The front and rear covers of a robot's base meet in an upright seam on each side. On the right, a blue panel is to hide that seam and take the knocks of shoes and trolleys.
- Heights are from the floor; bearings are from straight sideways. The base is about 250 mm in half width, its skirt ends at 65 mm, and a level seam at 350 mm must stay free.
- Two pegs, bonded to the panel's inside, enter holes in the base 20 degrees ahead and behind, at 215 mm. They hold the panel about 16 mm off the base.
- One M4 thread stands about 16 mm off the base, 3 degrees to the rear, at 120 mm.
- The arms above reach 328 mm from the centre; the panel stays inside that.
- It comes off sideways after one screw. 100 a year.

Pegs and thread hold the middle of the panel about 16 mm off the base, yet an open edge there would catch trouser legs and dirt. So the panel bulges in the middle and rolls down at its arched edge until it lies 0.5 mm from the base. The arch starts low at front and back, about 66 degrees to each side at the skirt's edge, and peaks at 335 mm, below the level seam.

The bulge also makes the panel stiff, so 3 mm of flame-retardant ABS will do. It is vacuum-formed, routed along the arch and painted. With 18 mm of bulge the robot is about 275 mm in half width here, well inside the arms.

A single 4.5 mm hole takes the screw. The two pegs carry the panel's weight and keep it from turning, so that one screw low down only has to hold it against the base. The lower edge is cut level with the skirt.

CAD program (CadQuery, mm):

```python
"""Right fairing."""

import cadquery as cq
from math import copysign, cos, radians, sin, sqrt

WALL = 3
SKIRT_Z = 65
TRUNK = [  # height, half width, depth in front, depth behind, fullness of front and back
    (20, 250, 240, 272, 2.3), (180, 254, 240, 271, 2.4), (350, 252, 236, 260, 2.4), (450, 249, 226, 249, 2.8),
    (570, 244, 206, 229, 3.5), (750, 235, 181, 202, 3.7), (900, 220, 162, 180, 3.6), (985, 203, 149, 165, 3.2),
    (1050, 182, 134, 149, 2.6), (1150, 133, 98, 114, 2.1)]
FAIRING = [(-74, 20), (-70, 52), (-61, 80), (-51.5, 122), (-41.5, 183), (-32, 243), (-22, 290), (-11.5, 322), (0, 335)]  # bearing from the side, height of its edge
FAIRING_RISE, FAIRING_ROLL, FAIRING_GAP = 18, 0.125, 0.5
FAIRING_SCREW = (3, 120)
CLEAR = {3: 3.4, 4: 4.5, 5: 5.5, 6: 6.6, 8: 9}


def eased(rows, at):
    """The values at `at` on smooth curves through the rows, whose first column rises."""
    k = max(0, min(len(rows) - 2, sum(row[0] <= at for row in rows) - 1))
    before, a, b, after = rows[max(k - 1, 0)], rows[k], rows[k + 1], rows[min(k + 2, len(rows) - 1)]
    step = b[0] - a[0]
    t = (at - a[0]) / step
    return [(1 + 2 * t) * (1 - t) ** 2 * a[i] + t * t * (3 - 2 * t) * b[i]
            + step * t * (1 - t) * ((1 - t) * (b[i] - before[i]) / (b[0] - before[0]) - t * (after[i] - a[i]) / (after[0] - a[0]))
            for i in range(1, len(a))]


def outward(surface, u, v, step=1e-3):
    """Unit normal of a surface that is given as a function of two parameters."""
    return (surface(u + step, v) - surface(u - step, v)).cross(surface(u, v + step) - surface(u, v - step)).normalized()


def trunk_point(turn, z):
    half, front, back, full = eased(TRUNK, z)
    deep = (back + front) / 2 + (back - front) / 2 * sin(turn)
    return cq.Vector(half * cos(turn), copysign(deep * sqrt(1 - abs(cos(turn)) ** full), sin(turn)), z)


def trunk_level(turn, z, inset):
    """The point at that height which lies `inset` under the skin of base and torso."""
    normal = outward(trunk_point, turn, z)
    return trunk_point(turn, z) - cq.Vector(normal.x, normal.y, 0) * (inset / (1 - normal.z ** 2))


def fairing_rise(turn, z):
    return FAIRING_RISE * cos(1.1 * turn) ** 2 * (1 - 0.4 * (1 - min(z / 250, 1)) ** 2)


def fairing_point(along, out):
    """The inside of the left fairing. along: -1 to 1 over its arch, front to back; out: 0 under the skirt, 1 at its edge."""
    arch = FAIRING + [(-bearing, z) for bearing, z in FAIRING[-2::-1]]
    bearing, top = eased([(2 * k / (len(arch) - 1) - 1, *row) for k, row in enumerate(arch)], along)
    turn, z = radians(bearing * out), FAIRING[0][1] + (top - FAIRING[0][1]) * out
    roll = 1 - max(0, 1 - (1 - out) / FAIRING_ROLL) ** 2
    return trunk_level(turn, z, -FAIRING_GAP - fairing_rise(turn, z) * roll)


def fairing_arch(out, lift=0, count=24):
    points = [fairing_point(k / count, out) + outward(fairing_point, k / count, out) * lift for k in range(-count, count + 1)]
    return cq.Edge.makeSpline(points, parameters=list(range(len(points))))


def fairing_face(lift):
    """The fairing's surface, `lift` outside its inside, carried a little past its edge."""
    rings = [0.08, 0.2, 0.32, 0.44, 0.55, 0.65, 0.73, 0.8, 0.855, 0.895, 0.93, 0.965, 1, 1.03]
    return cq.Solid.makeLoft([cq.Wire.assembleEdges([fairing_arch(out, lift)]) for out in rings]).Faces()[0]


def seat(surface, u, v, lift=0):
    """A place on a sculpted surface, its z pointing out."""
    normal = outward(surface, u, v)
    return cq.Plane(surface(u, v) + normal * lift, cq.Vector(0, 0, 1).cross(normal), normal)


SIDE_LIFT = fairing_rise(radians(FAIRING_SCREW[0]), FAIRING_SCREW[1]) + FAIRING_GAP  # from the base to the fairing at its screw
SIDE_SCREW = seat(trunk_point, radians(FAIRING_SCREW[0]), FAIRING_SCREW[1], SIDE_LIFT + WALL)


def fairing_outline():
    """The fairing as seen from the side: its inside edge lies on the base all along."""
    points = [fairing_point(k / 24, 1) for k in range(-21, 22)]
    return cq.Workplane("YZ").spline([(p.y, p.z) for p in points]).close()


def make_left_fairing():
    outside = cq.Solid.extrudeLinear(fairing_face(WALL), cq.Vector(-300, 0, 0))
    inside = cq.Solid.extrudeLinear(fairing_face(0), cq.Vector(-320, 0, 0))
    above_skirt = cq.Workplane("XY", origin=(0, 0, SKIRT_Z)).rect(1200, 1200).extrude(1600 - SKIRT_Z)
    screw_hole = cq.Workplane(SIDE_SCREW).workplane(offset=2).circle(CLEAR[4] / 2).extrude(-8)
    return (
        cq.Workplane(obj=outside)
        .intersect(fairing_outline().extrude(300))
        .intersect(above_skirt)
        .cut(cq.Workplane(obj=inside))
        .cut(screw_hole)
    )


result = make_left_fairing().mirror("YZ")
```
